We need the hub that carries a driven wheel of an outdoor patrol robot, four a year. Measure along the axle from the outer face of the outboard 6204 bearing's inner ring, which the hub must bear on; that ring is 28.6 mm across, and the fixed housing round it has a 40 mm opening and ends 2 mm further out. The axle is 20 mm with a 6 × 6 × 25 key, and ends at 50 mm, where a 26 mm cap clamps the hub. A 4-inch tyre sits on a 101.2 mm bead seat, its beads squeezed between 8 and 64 mm. The outer bead is held by a separate ring that seats at 51 mm, with a spigot of 89.6 mm and four 6.6 mm holes on a 62 mm circle. Expect 825 N on the tyre, 35 N m of torque, rain and grit.

Almost everything here is round and concentric, so I turn it from 6061 bar in two set-ups, then drill, tap and broach it. A 116 mm flange, 4 mm thick, holds the inner bead. The bead seat stops 0.5 mm short of the outer ring's flange, so the screws pull that ring onto the boss inside a 90 mm recess, and the beads are squeezed to exactly 56 mm.

At 35 N m the key pushes with 35 / 0.01 = 3.5 kN on 19 × 2.5 mm, or 74 MPa, which aluminium stands. The broach must run right through, so the keyway also cuts the nose. At 28 mm across, the nose still fits the bearing's inner ring and leaves 0.85 mm over the keyway's corners. That is thin, but there it only bears endwise.

Four M6 threads take the outer ring. Four 20 mm holes between them save weight.

The part in CadQuery (millimetres):

```python
"""Wheel hub. z runs outward along the axle; the bearing's face, from which the brief measures, is at z = 49."""

import cadquery as cq

PITCH = {3: 0.5, 4: 0.7, 5: 0.8, 6: 1, 8: 1.25, 10: 1.5}
BASE_X = 158
WHEEL_X = 243
RIM_D, BEAD_W = 101.2, 56  # a 4 inch bead seat; the rim's screws squeeze the beads to this width
RIM_PCD = 62
AXLE_D = 20
KEY = 6
HOUSING_L = 51


def tap_blind(places, d, depth):
    return places.hole(d, depth).pushPoints([(0, 0)]) if places is None else (
        places.hole(d, depth)
    )


HUB_Z = WHEEL_X - BASE_X
HUB_BOSS = (HOUSING_L + 1, HUB_Z + 15)
RIM_Z = HUB_Z + BEAD_W / 2
HUB_NOSE_D = 28  # it bears on the bearing's inner ring, and leaves a wall over the keyway
HUB = [(10.5, HOUSING_L - 2), (HUB_NOSE_D / 2, HOUSING_L - 2), (HUB_NOSE_D / 2, HUB_Z - BEAD_W / 2 - 4), (58, HUB_Z - BEAD_W / 2 - 4), (58, HUB_Z - BEAD_W / 2), (RIM_D / 2, HUB_Z - BEAD_W / 2), (RIM_D / 2, RIM_Z - 0.5), (45, RIM_Z - 0.5), (45, HUB_BOSS[1]), (AXLE_D / 2, HUB_BOSS[1]), (AXLE_D / 2, HOUSING_L - 1.5)]
KEYWAY_W, KEYWAY_TO = KEY + 0.04, AXLE_D / 2 + 2.8

boss = cq.Workplane("XY", origin=(0, 0, HUB_BOSS[1]))

hub = (
    cq.Workplane("XZ")
    .polyline(HUB)
    .close()
    .revolve(360, (0, 0, 0), (0, 1, 0))
    .cut(cq.Workplane("XY").box(KEYWAY_W, KEYWAY_TO, RIM_Z, centered=(True, False, False)))
)
hub = tap_blind(hub.copyWorkplane(boss).polarArray(RIM_PCD / 2, 45, 360, 4), 6, 14)
hub = tap_blind(hub.copyWorkplane(boss).polarArray(RIM_PCD / 2, 45, 360, 4), 6 - PITCH[6], 14 + 3 * PITCH[6])
hub = hub.copyWorkplane(boss).polarArray(32, 0, 360, 4).hole(20)

result = hub
```
